This is the second reduction, 4.33:1, of a small servo's gear train. The obstacle is a fixed post in the middle of the wheel. Heights are from the wheel's lower face.
- The post is 5.7 mm across and ends at z 2.45. A fixed pin continues upward from it.
- A 10-tooth pinion runs on that pin from z 2.5 up and is fixed to this part. Module 0.3, shift +0.5; its lowest 1.2 mm is cut down to 3.2 mm across, root 2.55 mm with hob fillets. It must not be squeezed.
- The driver has 9 teeth, module 0.3, 20 degrees, shift +0.5, at 7.2 mm, with teeth from z −0.35 to 1.55.
- On the driver's axis, from z 1.6 up, turns a gear 5.14 mm across. Another wheel passes overhead at z 5.05.
- The case is 13 mm wide inside.
- Peak: 12 N at the teeth, 70 mN m. Greased. 20,000 a year.

The driver's teeth lie beside the post, while the pinion starts above it. So the wheel becomes a hat: 39 teeth at the brim, a skirt round the post, and a plate on top that holds the pinion.

The skirt is 6.2 mm inside, 0.25 mm clear of the post, and 7.8 mm outside. That leaves 0.73 mm to the gear on the driver's axis. The brim is 1.2 mm thick and ends below that gear; its tips reach 12.0 mm.

At peak load the flanks see about 1,000 MPa, too much for brass. Quenched and tempered 42CrMo4 bar takes it and needs no heat treatment after cutting, which could warp the 0.8 mm skirt. The hat is turned in two set-ups, broached and hobbed.

The plate's toothed hole leaves 0.01 mm a side for retaining compound, and its 2.8 mm inner diameter clears the pinion's root fillets.

The part in CadQuery (millimetres):

```python
"""Second wheel."""

from math import acos, cos, pi, radians, sin, tan
import cadquery as cq


class Gear:
    def __init__(self, module, teeth, shift, addendum=1, pressure_angle=20, backlash=0.015):
        self.module = module
        self.teeth = teeth
        self.shift = shift
        self.addendum = addendum
        self.pressure_angle = pressure_angle
        self.backlash = backlash

    @property
    def pitch_d(self):
        return self.module * self.teeth

    @property
    def tip_d(self):
        return self.module * (self.teeth + 2 * self.addendum + 2 * self.shift)

    @property
    def root_d(self):
        return self.module * (self.teeth - 2.5 + 2 * self.shift)


SHIFT = 0.5  # the pinions are shifted outward and topped to a land of a quarter module or more, the wheels shifted inward
FINE = 0.3
SECOND_WHEEL = Gear(FINE, 39, -SHIFT, backlash=0.03)
SECOND_PINION = Gear(FINE, 10, SHIFT, 0.92)
STUB_PLAY = 0.01  # a side: a pinion's stub teeth slide into its wheel and are set in retaining compound, so that its bore keeps its size
SECOND_MINOR_D = 2.8
FLOAT = 0.05
SECOND_Z = 1.65
SECOND_FACE = 1.2
SECOND_STUB_D = 3.2
HOOD_H = 4.1
HAT_D, HAT_BORE_D, HAT_PLATE, HAT_CHAMFER = 7.8, 6.2, 1.2, 0.2
HAT_DEPTH = HOOD_H + FLOAT - SECOND_Z


def level(z):
    return cq.Workplane("XY", origin=(0, 0, z))


def toothed(gear, z=0, play=0.0):
    """The outline of involute teeth, one of them on +x; play widens them all round."""
    angle = radians(gear.pressure_angle)
    base_r, root_r, tip_r = gear.pitch_d / 2 * cos(angle), gear.root_d / 2 + play, gear.tip_d / 2
    mid_r = (2 * base_r + tip_r) / 3
    thickness = gear.module * (pi / 2 + 2 * gear.shift * tan(angle)) - gear.backlash + 2 * play

    def point(pitches, side, r):
        roll = acos(min(base_r / r, 1))
        half = thickness / gear.pitch_d + (tan(angle) - angle) - (tan(roll) - roll)
        at = 2 * pi * pitches / gear.teeth + side * half
        return r * cos(at), r * sin(at)

    outline = level(z).moveTo(*point(0, -1, root_r))
    for k in range(gear.teeth):
        outline = (
            outline.lineTo(*point(k, -1, base_r))
            .threePointArc(point(k, -1, mid_r), point(k, -1, tip_r))
            .threePointArc(point(k, 0, tip_r), point(k, 1, tip_r))
            .threePointArc(point(k, 1, mid_r), point(k, 1, base_r))
            .lineTo(*point(k, 1, root_r))
            .threePointArc(point(k + 0.5, 0, root_r), point(k + 1, -1, root_r))
        )
    return outline.close()


def stub_hole(gear, stub_d, minor_d, z, depth):
    """The toothed hole that takes a pinion's stubs: it bears on their flanks and tips, and is clear at their roots."""
    return (
        toothed(gear, z, STUB_PLAY).extrude(depth)
        .intersect(level(z).circle(stub_d / 2 + STUB_PLAY).extrude(depth))
        .union(level(z).circle(minor_d / 2).extrude(depth))
    )


result = (
    toothed(SECOND_WHEEL).extrude(SECOND_FACE)
    .union(level(0).circle(HAT_D / 2).extrude(HAT_DEPTH + HAT_PLATE))
    .edges(">Z").chamfer(HAT_CHAMFER)
    .cut(level(0).circle(HAT_BORE_D / 2).extrude(HAT_DEPTH))
    .cut(stub_hole(SECOND_PINION, SECOND_STUB_D, SECOND_MINOR_D, HAT_DEPTH, HAT_PLATE))
)
```
